We need a short buoyancy section for the underside of a deep-sea vehicle, between stations 2580 and 2880. The hull's radius falls from 355 to 336 there. Heights are measured from the hull's axis, and the spine's flat underside lies at height 0.

M8 bolts enter the spine at stations 2608 and 2852 on the centreline, each in a sleeve of 12 diameter and 48 length. A flange at the sleeve's lower end, 27 in diameter and 4 thick, holds the section up. Two housing domes of radius 102 reach in from ahead. Their centres are at station 2525, 155 to each side, height −85, and their tips end at 2624.

To bring the centre of lift forward, about 20 litres of buoyancy must be left out of this section. That space has to flood at launch and drain on the crane. Pressure is 61 MPa, at which the material may shrink by 0.85 %. Build rate: 4 a year.

The job is to give less lift than a solid block while keeping a smooth skin. Syntactic foam stands the pressure, and it is routed from the flat top and from below.

The missing lift is a bay in three terraces: 188 × 560 down to −100, 154 × 456 to −200 and 120 × 260 to −280. Together they take out about 20 litres. Each step narrows by 17 mm at front and back, which lets the spindle follow the cutter down. At least 35 mm of foam stays to the skin.

Three 16 mm holes in the lowest floor flood and drain it.

Each dome has its own room, stepped to −175. At the seam the dome reaches −171, so 4 mm remain, and behind its tip the room opens into the bay.

The bolts sit in 34 mm wells from below, with 19 mm holes round the sleeves for shrinkage. Both wells keep 11 mm of foam to the bay.

CAD program (OpenSCAD, mm):

```openscad
// Aft lower block.

$fn = 96;

HULL_R = 355;
AFT_X = 2580;
TAIL_X = 2880;
SEAM = 1;  // each block stands back from its seams
STERN = [[AFT_X, HULL_R], [2681.71, HULL_R], [2780.93, 349.11], [TAIL_X, 336]];  // station, radius: poles of a cubic curve
CORNER = 11;  // inside corners of routed pockets
STEP = 100;
SLEEVE_L = 48;
SLEEVE_HOLE = 19;
BOLT_WELL = 34;
DRAIN_D = 16;
DRAIN_DEPTH = 125;
BATTERY_Y = 155;
LOWER_BOLTS = [2608, 2852];
DOME_ROOMS = [[110, -STEP], [90, -175]];  // half width, floor
AFT_BAY = [[2636, 2824, 280, -100], [2653, 2807, 228, -200], [2670, 2790, 130, -280]];  // terraces: front, back, half width, floor
DRAINS = [2695, 2730, 2765];
CURVE_STEPS = 32;
eps = 1;

function bezier(p, t) =
    pow(1 - t, 3) * p[0] + 3 * t * pow(1 - t, 2) * p[1] + 3 * t * t * (1 - t) * p[2] + pow(t, 3) * p[3];

module stern() {
    curve = [for (i = [0 : CURVE_STEPS]) bezier(STERN, i / CURVE_STEPS)];
    rotate([0, 90, 0])
        rotate_extrude($fn = 360)
            polygon([[0, AFT_X], for (p = curve) [p[1], p[0]], [0, TAIL_X]]);
}

// a pocket with rounded corners, open upwards
module between(start, end, half, floor, y = 0) {
    translate([start, y - half, floor])
        linear_extrude(2 * HULL_R)
            translate([CORNER, CORNER])
                offset(r = CORNER)
                    square([end - start - 2 * CORNER, 2 * half - 2 * CORNER]);
}

module bolt_hole(x) {
    translate([x, 0, -SLEEVE_L - 8])
        cylinder(d = SLEEVE_HOLE, h = 2 * HULL_R);
    translate([x, 0, -SLEEVE_L - 2 * HULL_R])
        cylinder(d = BOLT_WELL, h = 2 * HULL_R);
}

module drain(x, floor) {
    translate([x, 0, floor - DRAIN_DEPTH])
        cylinder(d = DRAIN_D, h = DRAIN_DEPTH + eps);
}

difference() {
    intersection() {
        stern();
        translate([AFT_X + SEAM, -1.5 * HULL_R, -2 * HULL_R])
            cube([TAIL_X - AFT_X - 2 * SEAM, 3 * HULL_R, 2 * HULL_R]);
    }

    for (terrace = AFT_BAY)
        between(terrace[0], terrace[1], terrace[2], terrace[3]);

    for (room = DOME_ROOMS, s = [-1, 1])
        between(AFT_X - 30, 2660, room[0], room[1], y = s * BATTERY_Y);

    for (x = LOWER_BOLTS)
        bolt_hole(x);

    for (x = DRAINS)
        drain(x, AFT_BAY[2][3]);
}
```
